Please design the foot that holds up each corner of a benchtop laser engraver. It carries up to 25 N, or 65 N when someone hits the stop button, and stands indoors.

Take the foot's top face as datum. It bears on a flat steel plate whose lower face is 39 mm above the table. The plate has a 5.5 mm hole on the foot's axis. Above it, an M5 thread in the frame starts 4.4 mm and ends 8.4 mm above the datum. The space above 9 mm is closed.

At the bottom, a soft cap stretches over the foot. Its bore is 25.2 mm wide and 7 mm deep, and its floor, 2 mm thick, lies on the table. Nothing may stick out of the foot's lower face into that floor. The foot is fitted from below, before the cap. Quantity: 20,000 a year.

The plate and the cap's floor leave 39 - 2 = 37 mm for the foot's length. The load is trivial, so I turn a plain cylinder from 6061-T6 bar, part it off and face it. It is then tumbled and anodised black.

The diameter is 26 mm, which stretches the 25.2 mm cap by 3 % and holds it without glue. Both ends have a 0.5 mm chamfer, and the lower one helps the cap on.

One M5 x 25 button-head screw fixes the foot. An 11 mm bore, 20 mm deep from below, takes its 9.5 mm head and leaves 17 mm under it, with a 5.5 mm hole. The screw's tip then stands 25 - 17 = 8 mm above the top face. That gives 3.6 mm of thread and stays below the closed end. The head sits far inside, clear of the cap.

The model, in CadQuery:

```python
"""Foot. z = 0 is its lower face; the brief's datum, the top face, lies at z = FOOT_H."""

import cadquery as cq

RAIL = 20
RAIL_Z = 52
PLATE = 3
FOOT_D = 26
FOOT_PAD = 2
FOOT_H = RAIL_Z - RAIL / 2 - PLATE - FOOT_PAD
FOOT_BORE, FOOT_GRIP = 11, 17
CLEAR = {2: 2.4, 2.5: 2.9, 3: 3.4, 5: 5.5}

foot = (
    cq.Workplane("XY")
    .circle(FOOT_D / 2)
    .extrude(FOOT_H)
    .edges("%CIRCLE")
    .chamfer(0.5)
)
foot = foot.cut(cq.Workplane("XY").circle(FOOT_BORE / 2).extrude(FOOT_H - FOOT_GRIP))
foot = foot.cut(cq.Workplane("XY").circle(CLEAR[5] / 2).extrude(FOOT_H))

result = foot
```
